One pin carries the lid of a laboratory autoclave, which swings through 80° many times a day among steam, spilt media and wiping. From the pin's middle outward on each side, it runs in a dry-lubricated bronze bush of 16 mm bore from 23.5 to 39.5 mm, then lies in a 316L cheek, with a slot 16 mm wide, from 40 to 55 mm; it has to be pushed in from the side once the lid is in place, must not wander out, and has a notch 124 mm wide in the lid's cover to fit into. If someone pushes the fully open lid against its stop with 100 N, the stop, 16 mm behind the pin, levers it up with (100 × 576 + 19,000) / 16 = 4.8 kN, so with the struts' surplus each end bears about 2.5 kN; 300 a year are needed.

Bush and cheek sit side by side, so the load bends the pin over a lever of only 16 mm, from the middle of one to the middle of the other. On a 15.95 mm diameter that gives 2,500 × 16 / 398 = 100 MPa. Strength alone would not call for 17-4PH, but the pin also rubs in soft 316L slots, where a soft stainless pin could gall. It is turned, hardened to 38 HRC and ground, which also gives the bronze bushes a smooth surface to run on.

The pin is plain from end to end so that it can go in from either side. An E-clip at each end then holds it. The clip grooves, 12 mm in diameter, begin 0.5 mm outside the cheeks, where the pin no longer carries load, and leave it a little end play. Beyond each groove 3.15 mm of pin, its chamfer included, backs the clip. The whole pin is 120 mm long, inside the 124 mm notch, with 0.5 mm chamfers to lead it in.

The model, in FreeCAD:

```python
"""Hinge pin."""

import FreeCAD as App
import Part
from FreeCAD import Vector

HINGE_D = 16
HINGE_W = 110
HINGE_PLAY = 0.5  # from each cheek's outer face to the clip groove
CLIP_GROOVE = 12
CLIP_SLOT = 1.35
CLIP_END = 4.5
EDGE = 0.5  # chamfer on turned ends


def turned(*outline):
    """A solid about z from its outline of (r, z)."""
    points = [Vector(r, 0, z) for r, z in outline]
    face = Part.Face(Part.makePolygon(points + points[:1]))
    return face.revolve(Vector(0, 0, 0), Vector(0, 0, 1), 360)


def clip_end(r, z):
    """A pin's outline from an E-clip's groove at z to its end."""
    return [(r, z), (CLIP_GROOVE / 2, z), (CLIP_GROOVE / 2, z + CLIP_SLOT), (r, z + CLIP_SLOT), (r, z + CLIP_END - EDGE), (r - EDGE, z + CLIP_END), (0, z + CLIP_END)]


JOURNAL_R = HINGE_D / 2 - 0.025
HINGE_CLIP = HINGE_W / 2 + HINGE_PLAY

end = clip_end(JOURNAL_R, HINGE_CLIP)

result = turned(*((r, -z) for r, z in reversed(end)), *end)
Part.show(result)
```
